The gap round each drive wheel of our transport robot needs a lining that keeps fingers and dirt out of the body and finishes the shell's cut edge. One design must serve left and right, 1,600 a year.

From the ground midway between the two drive wheels: x outward, y along the robot, z up.
- Tyre: 175 diameter, x 252 to 300, centre at z 87.5. It can rise 14 while moving 2 along y, and fall 10.5.
- Shell and cover edges: an arc of radius 102.9 at x 300, centred at y 0, z 91, narrowing 1 degree inward
- Shell's outside: x 300 at z 52, 298 at z 157, then sloping in to 269.5 at z 171; the cover's top lies at z 173
- Bumper ends: y ±130, z 27 to 50, outer face at x 304
- Floor pan: top at z 31.35, M4 threads at (281, ±112)

Expect scrapes and kicks.

A thin hoop with a shaped outer edge suits a moulding, and ABS stands scrapes and kicks. The wall is 2.5 mm.

The inner radius is 100 mm at the shell's face, with 1 degree of draft so that the mould draws outward. With the wheel fully up, its tread reaches 98.1 mm from the arch's centre, which leaves about 1 mm. That is tight, but a larger hoop would not fit the shell's opening.

A plain hoop does not keep fingers out. It is open behind the tyre: over the top it leaves 15 mm at rest and is only 18 mm deep, so a finger reaches into the body. The arch therefore has a flange along its inner edge, 2.5 mm thick from x 246 to 248.5, reaching in to a radius of 91 mm. At rest that leaves 10.5 mm between the flange and the tyre's edge, which is rounded to 7 mm, so a 12 mm test finger stays out. The flange clears the wheel's 154 mm rim by 3 mm with the wheel fully up, which leaves little room for a deeper one. A wheel dropped into a dip still opens the gap, to 20 mm at most, and from a drop of 2 mm the test finger passes. The arch must be fitted with the robot standing on its wheels, so that the flange passes the tyre.

The outer edge follows the shell's section and stands 0.5 mm proud of its side. At the bottom, two feet carry the bumper's line on to the wheel and stop 0.5 mm short of each bumper end. Flat lugs rest on the pan, each with a 4.5 mm hole for its M4 screw; their undersides need a slide in the mould.

The piece is the same fore and aft, so turning it round makes the other side.

The part in build123d (millimetres):

```python
"""Wheel arch."""

import math
from build123d import *

SIDES = (1, -1)  # the two ends along y
CLEAR = {3: 3.4, 4: 4.5, 5: 5.5, 6: 6.6, 8: 9}  # clearance holes
sin, cos, tan = (lambda a, f=f: f(math.radians(a)) for f in (math.sin, math.cos, math.tan))
BODY_W = 600
SKIRT_Z = 50.5
CREASE_Z = 157
RIM_IN = 31
WALL, LEAN = 3.5, 2  # the shell's wall leans in from skirt to crease, for draft
ARCH_R, ARCH_Z, ARCH_T, ARCH_X, ARCH_TOP_X, ARCH_DRAFT = 100, 91, 2.5, 246, 262, 1
ARCH_SCREW = (281, 112)
FLANGE_IN = 8  # the flange along the inner edge reaches in by this much, and keeps fingers out
BUMPER_Z = 27
BUMPER_TOP = 50
BUMPER_END = 130
ARCH_OUT = 4
SLOT_T = 3
PAN_Z = 25
PAN_T = 6.35
FLOOR = PAN_Z + PAN_T
POST_H = 135  # standoffs between the pan and the shell
LEDGE_Z = FLOOR + POST_H
SLOT_Z = LEDGE_Z + WALL


def slab(x0, x1, y0, y1, z0, z1):
    return Solid.make_box(x1 - x0, y1 - y0, z1 - z0, Plane((x0, y0, z0)))


def rounded(*corners):
    """A face through corners (x, y) or (x, y, radius)."""
    face = Face(Wire.make_polygon([c[:2] for c in corners]))
    for x, y, r in (c for c in corners if len(c) > 2):
        face = face.fillet_2d(r, [face.vertices().sort_by_distance((x, y, 0))[0]])
    return face


def between(*sections):
    """A ruled solid through sections of (plane, face)."""
    return Solid.make_loft([plane.from_local_coords(face.outer_wire()) for plane, face in sections], ruled=True)


def arch_cone(radius, side=1):
    """The wheel arch's surface, with draft toward the inside."""
    x0, x1 = ARCH_X - 14, BODY_W / 2 + 20
    r0, r1 = (radius + (x - BODY_W / 2) * tan(ARCH_DRAFT) for x in (x0, x1))
    return Solid.make_cone(r0, r1, x1 - x0, Plane((side * x0, 0, ARCH_Z), (0, 0, -1), (side, 0, 0)))


def arch_profile(inset):
    """The shell's section, which the arch's outer edge follows."""
    x = BODY_W / 2 - inset
    face = rounded((ARCH_X - 20, BUMPER_Z), (x + ARCH_OUT, BUMPER_Z), (x + ARCH_OUT, BUMPER_TOP), (x + 0.5, SKIRT_Z + 2), (x - LEAN + 0.5, CREASE_Z + 0.5), (x - RIM_IN, SLOT_Z + SLOT_T), (ARCH_TOP_X - inset, 200), (ARCH_X - 20, 200))
    return Solid.extrude(Plane.XZ.offset(-200).from_local_coords(face), (0, -400, 0))


def arch_lug():
    """The flat lugs by which the arch is screwed to the pan."""
    sections = ((ARCH_SCREW[0] - 8, BUMPER_END - 8, ARCH_T - 0.15), (BODY_W / 2 + 2, BUMPER_END - 7, ARCH_T + 0.35))
    return between(*((Plane.YZ.offset(x), rounded((-w, FLOOR), (w, FLOOR), (w, FLOOR + t), (-w, FLOOR + t))) for x, w, t in sections))


foot = BUMPER_END - 0.5
with BuildPart() as part:
    add(arch_cone(ARCH_R + ARCH_T))
    add(arch_profile(0), mode=Mode.INTERSECT)
    add(slab(0, ARCH_X, -200, 200, 0, 200), mode=Mode.SUBTRACT)
    add(slab(0, BODY_W / 2 + ARCH_OUT - ARCH_T, -200, 200, 0, FLOOR), mode=Mode.SUBTRACT)
    add(slab(BODY_W / 2 + ARCH_OUT - ARCH_T, BODY_W / 2 + ARCH_OUT, -foot, foot, BUMPER_Z, BUMPER_TOP))  # feet in line with the bumpers
    add(arch_lug())
    add(arch_cone(ARCH_R) - slab(0, ARCH_X + ARCH_T, -200, 200, -50, 200), mode=Mode.SUBTRACT)  # as far in as the flange
    add(arch_cone(ARCH_R - FLANGE_IN), mode=Mode.SUBTRACT)
    with Locations(*((ARCH_SCREW[0], s * ARCH_SCREW[1], FLOOR) for s in SIDES)):
        Cylinder(CLEAR[4] / 2, 10, mode=Mode.SUBTRACT)

result = part.part
```
